A customer's pump line is clamped to the back of a drying oven; this part leads it through the 1.5 mm rear panel. Outside it offers a KF25 flange to ISO 2861, which is 40 mm across. Inside it takes a G1/4 stud connector, 12 mm long, in a port 14 deep to ISO 1179. The panel has a 24.5 mm hole, and a 6 mm thick M24 × 1.5 nut is to be used behind it. The clamp is 15 mm wide along the axis and can sit 10 mm back from the flange's face. A second clamp hangs 84 mm below, beginning 43 mm out from the panel; the two must pass each other. Each has a wing nut, whose wings reach 14 mm to either side of the clamp's middle as it turns. Air pushes the hose on with about 90 N. Water and alcohol vapour flow through an 8 mm bore. Yearly: 600.

Everything here lies on one axis, so it is turned from bar, from both ends. 316L suits the vapour and gives a hard, clean seal face.

A 34 mm collar, 5 thick, bears on the panel outside. The M24 thread reaches 15 mm inward from it, with a relief at the collar so that the nut draws up fully. Two flats 30 apart on the collar take a spanner while the nut is tightened.

The flange's face stands 25 mm out. A clamp that sits back by 10 mm still clears the collar by 10, and on a joined pair its jaws end at about 34, which is 9 mm short of the neighbouring clamp. Its wing nut reaches 41 as it turns and passes that clamp by about 2. Two wings end to end would need 28 mm, and the clamps' middles are 24 apart, so the clamps are fitted with their nuts turned away from each other.

Behind the flange's recess the bore narrows from 24 to 8 mm in a 45° cone, so there is no ledge there to hold liquid. The G1/4 port is cut from the inner end and leaves more than 4 mm of wall at the thread relief. Its drilled end, past the connector's stud, lies 1.9 mm below the bore and can hold a drop, which boils off under vacuum.

The part in CadQuery (millimetres):

```python
"""Vacuum port."""

import math
import cadquery as cq

X = (1, 0, 0)
NZ = (0, 0, -1)
BOTH = (-1, 1)
G14, G14_PITCH = 13.16, 1.337  # ISO 228 G1/4
G14_STUD = 12
G14_DEPTH = G14_STUD + 2
G14_PORT = (G14, G14_PITCH, 11.8)
UNDERCUT_W = 3
UNDERCUT_D = 1.1
LEAD_IN, TAP_ROOM = 0.5, 2  # chamfer at a mouth or an end; pitches of drilled hole under a blind thread
DRILL_SLOPE = math.tan(math.radians(20))  # a point of 140 degrees
KF_OD = 40
KF_RIM = 3
KF_NECK = 28
KF_RECESS = 26.2
KF_RECESS_D = 2.5
KF_BORE = 24
KF_TAPER = math.tan(math.radians(15))
KF_BACK = KF_RIM + KF_TAPER * (KF_OD - KF_NECK) / 2
PORT_OUTS, PORT_IN, PORT_THREAD = (25, 49), 15, 24  # this port and the one below; staggered, so that each clamp's wing nut passes the other clamp
PORT_COLLAR, PORT_COLLAR_T, PORT_FLATS, PORT_MOUTH = 34, 5, 30, 3
TUBE_D = 10
TUBE_WALL = 1
BORE = TUBE_D - 2 * TUBE_WALL


def turned(points):
    """A body of revolution about z, from its half section as (radius, z)."""
    return cq.Workplane("XZ").polyline(points).close().revolve(360, (0, 0, 0), (0, 1, 0))


def undercut(radius, shoulder, side):
    """The relief of an outside thread, from the shoulder to the thread, which lies on that side of it."""
    return [(radius - UNDERCUT_D, shoulder), (radius - UNDERCUT_D, shoulder + side * UNDERCUT_W), (radius, shoulder + side * UNDERCUT_W)]


def tapped_hole(size, depth, mouth):
    """A blind tapped hole with its countersink, tap room and drill point; it runs down the -z of the place mouth."""
    d, pitch, drill = size
    floor = -depth - TAP_ROOM * pitch
    half = [(0, 0), (d / 2 + LEAD_IN, 0), (d / 2, -LEAD_IN), (d / 2, -depth), (drill / 2, -depth), (drill / 2, floor), (0, floor - DRILL_SLOPE * drill / 2)]
    return cq.Workplane(obj=turned(half).val().moved(cq.Location(mouth)))


def kf_flange(face, way):
    """Half section of a KF25 flange whose face lies at z = face and looks along way, from the neck round to the bore."""
    return [(r, face - way * depth) for r, depth in ((KF_NECK / 2, KF_BACK), (KF_OD / 2, KF_RIM), (KF_OD / 2, 0), (KF_RECESS / 2, 0), (KF_RECESS / 2, KF_RECESS_D), (KF_BORE / 2, KF_RECESS_D))]


out = PORT_OUTS[0]

t, collar = PORT_THREAD / 2, PORT_COLLAR / 2
port = turned([(BORE / 2, -PORT_IN), (t - 1, -PORT_IN), (t, 1 - PORT_IN), *undercut(t, 0, -1)[::-1], (collar, 0), (collar, PORT_COLLAR_T), (KF_NECK / 2, PORT_COLLAR_T),
               *kf_flange(out, 1), (KF_BORE / 2, out - PORT_MOUTH), (BORE / 2, out - PORT_MOUTH - (KF_BORE - BORE) / 2)])
port = port.cut(tapped_hole(G14_PORT, G14_DEPTH, cq.Plane((0, 0, -PORT_IN), X, NZ)))

# spanner flats
flats = (
    cq.Workplane("XY")
    .pushPoints([(s * (KF_OD + PORT_FLATS) / 4, 0) for s in BOTH])
    .rect((KF_OD - PORT_FLATS) / 2, KF_OD)
    .extrude(PORT_COLLAR_T)
)

result = port.cut(flats)
```
